The legs of a hopping robot contain thin steering rods that swing on fixed pivots. Each pivot needs a bearing between the bracket and the rod's eye.

- Bracket: flat cheek with an M3 threaded post, 4.2 mm in diameter, standing 2.5 mm out of it.
- Rod: 3 mm aluminium, eye reamed to 6 mm. Its near face runs 0.9 mm from the cheek.
- An M3 screw with a 9 mm captive washer closes the pivot from outside. It must be fully tightened without pinching the rod.
- Motion: up to 140°, back and forth, greased.
- Load: up to 620 N across the pivot in a hard landing.
- Slack matters, since it tilts the sole: no more than 0.05 mm in the eye.
- Eight a year, all alike.

The screw has to clamp something other than the rod, so I put a solid sleeve between cheek and washer. It is 4.0 mm long: 0.9 mm to the rod, 3 mm of rod and 0.1 mm of float. A collar 9 mm across and 0.8 mm thick keeps the rod off the cheek with another 0.1 mm.

The shank is turned to 6 e8, which is 5.962 to 5.980 mm; the model has it at 5.97 mm. An eye reamed to H7 may be 0.012 mm over size, so the play is 0.02 to 0.05 mm. A shank of 5.96 mm would have 0.04 mm of play in an eye of exactly 6 mm, but 0.052 mm in the largest eye, even if the shank were perfect. The bore is 4.25 mm and slips over the post, so the post centres the bush and the screw only clamps it. That leaves a wall of 0.86 mm.

Brass C360 turns cleanly and runs well against aluminium. The chamfer at the washer end leaves 2.8 mm of the rod's 3 mm on the full shank, so at 620 N the pressure is 620 / (5.97 x 2.8) = 37 MPa, acceptable for slow, greased swinging. Shank and bore are finished in one chucking, which keeps them concentric. The outer edge at each end has a 0.3 mm chamfer.

The model, in CadQuery:

```python
"""Rod bush."""

import cadquery as cq

THIN = 1.5
HEAVY = 3
SERVO_HALF = 14.5
HORN_FACE = 18.5
CHEEK_PLAY = 0.1  # between the cheek and the motor that the bracket holds
CHEEK_IN = SERVO_HALF + CHEEK_PLAY
CHEEK_OUT = CHEEK_IN + THIN
LINK_OUT = HORN_FACE + THIN
RUNNING_PLAY, COLLAR_D, PIVOT_CHAMFER = 0.03, 9, 0.3  # play in the rod's eye (shank 6 e8, at mid-tolerance), diameter of the collar, chamfer at each end
BUSH_BORE = 6
BUSH_HOLE = 4.25
BUSH_FLOAT = 0.1
BUSH_LENGTH = LINK_OUT + BUSH_FLOAT - CHEEK_OUT


def bush(shank, length, collar, collar_length, hole):
    """A collar on z = 0 with a shank above it."""
    return (
        cq.Workplane("XY")
        .circle(collar / 2)
        .extrude(collar_length)
        .faces(">Z")
        .workplane()
        .circle(shank / 2)
        .extrude(length - collar_length)
        .faces("<Z or >Z")
        .edges()
        .chamfer(PIVOT_CHAMFER)
        .faces(">Z")
        .workplane()
        .hole(hole)
    )


def bush_collar(sheet):
    return BUSH_LENGTH - sheet - 2 * BUSH_FLOAT


sheet = HEAVY

result = bush(BUSH_BORE - RUNNING_PLAY, BUSH_LENGTH, COLLAR_D, bush_collar(sheet), BUSH_HOLE)
```
